Background: a teaching drone is lifted by two-bladed propellers, which students screw on by hand. This one turns anticlockwise seen from above.

Requirements:
- Diameter 254 mm, pitch 114 mm.
- 8,500 rpm, with 9 N of thrust and 0.14 N m of torque; briefly 10 N on a fresh battery.
- Hold permanently onto a turned aluminium nut, whose foot is the datum. The nut has a 12.5 mm collar up to 5.5 mm, a 9.6 mm neck up to 7 mm and an 11 mm knurl up to 11.5 mm. The propeller may not cover the collar.
- The motor, 28 mm across, lies directly below the datum; the blades must clear it.
- Dry air, 0 to 40 °C, with occasional strikes on grass.
- 400 a year, all alike enough to balance with little trimming.

Twisted blades that must repeat closely call for a mould, even at 400 a year. PA6-GF30 is stiff enough to hold the pitch and tough enough for grass.

The plastic is moulded round the nut. It fills the neck, which holds it against thrust, and the knurl, which takes the torque: 0.14 N m at 5.5 mm radius is only 25 N. The hub is 17 mm across, so 3 mm of plastic surrounds the knurl, and 2.5 mm covers the nut's top.

From 40 mm radius outward the blade angle falls from 24° to 8°, which keeps the pitch between 112 and 116 mm. The chord is widest, 28 mm, at 56 mm radius. Thickness falls from 4 mm at the root to 1 mm at the tip.

The blades rise about 4 mm toward their tips, so centrifugal pull works against the bending from thrust. Their edges are 0.7 mm thick and stand along the mould's pull, so that it opens without slides.

The part in FreeCAD (millimetres):

```python
"""Propeller CCW."""

import math
import FreeCAD as App
import Part
from FreeCAD import Vector

PROP_D = 254
COLLAR_D, COLLAR_H = 12.5, 5.5
KNURL_D, NECK_D, NECK_H, NUT_H = 11, 9.6, 1.5, 11.5  # moulded in
HUB_D, HUB_TOP = 17, 14
BLADE_EDGE = 0.7
BLADE_ROWS = [  # radius, chord, thickness, blade angle, height of the chord's middle; the blades cone upward, so that their pull relieves the thrust
    (5, 12.5, 4.0, 11, 7.9), (14, 14.5, 3.7, 20, 8), (26, 20.5, 3.1, 26, 8), (40, 26.5, 2.7, 24, 8.1), (56, 28, 2.3, 18, 8.9),
    (75, 25, 2.0, 13.5, 10), (94, 20.5, 1.7, 11, 10.9), (110, 15.5, 1.4, 9.5, 11.5), (121, 10.5, 1.2, 8.5, 11.8), (PROP_D / 2, 4.5, 1.0, 8, 12)]


def blade_place(r, angle, height, hand):
    """The plane of a blade section: its x runs along the chord to the leading edge, its y to the upper side."""
    a = math.radians(angle)
    x_dir = Vector(0, hand * math.cos(a), math.sin(a))
    y_dir = Vector(hand, 0, 0).cross(x_dir)
    return Vector(r, 0, height), x_dir, y_dir


def blade_section(r, chord, thick, angle, height, hand):
    half, edge = chord / 2, BLADE_EDGE / 2
    lean = edge * math.tan(math.radians(angle))  # the edges stand along the mould's pull
    crown = thick - BLADE_EDGE
    origin, x_dir, y_dir = blade_place(r, angle, height, hand)

    def place(points):
        return [origin + x_dir * x + y_dir * y for x, y in points]

    upper = Part.BSplineCurve()
    upper.interpolate(place([(half + lean - 0.05, edge), (0.75 * half, edge + 0.62 * crown), (0.3 * half, edge + crown),
                             (-0.4 * half, edge + 0.65 * crown), (-half + lean + 0.05, edge)]))
    lower = Part.makePolygon(place([(-half + lean + 0.05, edge), (-half - lean + 0.05, -edge),
                                    (half - lean - 0.05, -edge), (half + lean - 0.05, edge)]))
    return Part.Wire([upper.toShape()] + lower.Edges)


def hub_nut_outline():
    return [(0, 0), (COLLAR_D / 2 - 0.3, 0), (COLLAR_D / 2, 0.3), (COLLAR_D / 2, COLLAR_H), (NECK_D / 2, COLLAR_H), (NECK_D / 2, COLLAR_H + NECK_H),
            (KNURL_D / 2, COLLAR_H + NECK_H), (KNURL_D / 2, NUT_H - 0.3), (KNURL_D / 2 - 0.3, NUT_H), (0, NUT_H)]


def propeller(hand):
    origin, z_axis = Vector(0, 0, 0), Vector(0, 0, 1)
    blade = Part.makeLoft([blade_section(*row, hand) for row in BLADE_ROWS], True, False, False, 8)

    hub = Part.makeCylinder(HUB_D / 2, HUB_TOP - COLLAR_H, Vector(0, 0, COLLAR_H))
    hub.rotate(origin, z_axis, 80)
    for z, radius in ((HUB_TOP, 1.2), (COLLAR_H, 0.8)):
        hub = hub.makeFillet(radius, [e for e in hub.Edges if abs(e.CenterOfMass.z - z) < 1e-4])

    prop = hub.multiFuse([blade, blade.rotated(origin, z_axis, 180)]).removeSplitter()

    points = [Vector(0, y, z) for y, z in hub_nut_outline()]
    nut = Part.Face(Part.makePolygon(points + points[:1])).revolve(origin, z_axis, 360)
    return prop.cut(nut).removeSplitter()


result = propeller(1)
Part.show(result)
```
